Heights count from the soil.

- This upright joins a free front caster to the side rail of a 310 kg field robot, and carries one end of a high crossbar.
- Rail: runs fore and aft, centred at 690 mm. A plate 140 mm high and 108 mm wide, on the upright's inboard face, clamps to it.
- Caster swivel: a housing 56 mm in diameter stands against the front face from 388 to 496 mm. Two cheeks, 5 mm thick and as tall as the housing, are welded in between its round flanks and that face. They lead its load into the upright's side walls.
- Crossbar: its sleeve sits on the upright's top, with its underside at 1,280 mm.
- Worst load: the caster is blocked and pushed rearward with 1,720 N at 179 mm height. The soil also lifts with 650 N, 68 mm behind the upright's centre line.
- Outdoors, all weather.
- 20 a year.

The sleeve above and the swivel housing below set the ends at 1,280 and 388 mm, so the piece is 892 mm long. What remains is the section.

Bending peaks at the clamp plate's lower edge, at 620 mm: 1,720 × 0.441 + 650 × 0.068 = 803 N m. A rectangular 6061-T6 tube, 45 mm fore and aft, 65 across and 5 thick, has a section modulus of about 12.6 cm³ that way. That gives 64 MPa. The plate's weld softens the alloy to a yield of roughly 110 MPa, so the margin is about 1.7.

The 65 mm faces point fore and aft, so the face behind the 56 mm housing is wider than the housing itself.

Two square saw cuts make the piece. It has no holes, because every neighbour is welded on. The foot stays open and lets water out.

The model, in build123d:

```python
"""Post. z counts from its foot, 388 mm above the soil; x runs fore and aft, y across."""

import math
from build123d import *

SIDES = (-1, 1)  # left, right


def tan(degrees):
    return math.tan(math.radians(degrees))


def corners(w, h, x=0, y=0):
    return [(x + i * w / 2, y + j * h / 2) for i in SIDES for j in SIDES]


TUBE_W, TUBE_H, TUBE_WALL, _ = FRAME_TUBE = 45, 65, 3, 4
SLEEVE_W, SLEEVE_H, SLEEVE_WALL, _ = SLEEVE_TUBE = 56, 76, 5, 6
POST_TUBE = TUBE_W, TUBE_H, 5, 6
POST_FOOT = 388
BAR_Z = 1318
POST_L = BAR_Z - SLEEVE_H / 2 - POST_FOOT


def outline(points, radius=0):
    area = sum(a[0] * b[1] - a[1] * b[0] for a, b in zip(points, [*points[1:], points[0]]))
    with BuildSketch() as sketch:
        Polygon(*(points if area > 0 else points[::-1]), align=None)
        if radius:
            fillet(sketch.vertices(), radius)
    return sketch.sketch


def panel(w, h, radius=0, x=0, y=0):
    a, b, c, d = corners(w, h, x, y)
    return outline([a, c, d, b], radius)


def pad(sketch, start, end, plane=Plane.XY, mode=Mode.ADD):
    extrude(plane.offset(start) * sketch, amount=end - start, dir=plane.z_dir, mode=mode)


def box_tube(section, start, end, start_mitre=0, end_mitre=0):
    """A length of rectangular tube along z; a mitre's cut rises with y."""
    w, h, wall, radius = section
    pad(panel(w, h, radius), start - h, end + h)
    pad(panel(w - 2 * wall, h - 2 * wall, radius - wall), start - h, end + h, mode=Mode.SUBTRACT)
    a, b = h * tan(start_mitre), h * tan(end_mitre)
    pad(outline([(-h, start - a), (h, start + a), (h, end + b), (-h, end - b)]), -w, w, Plane.YZ, Mode.INTERSECT)


with BuildPart() as post:
    box_tube(POST_TUBE, 0, POST_L)

result = post.part
```
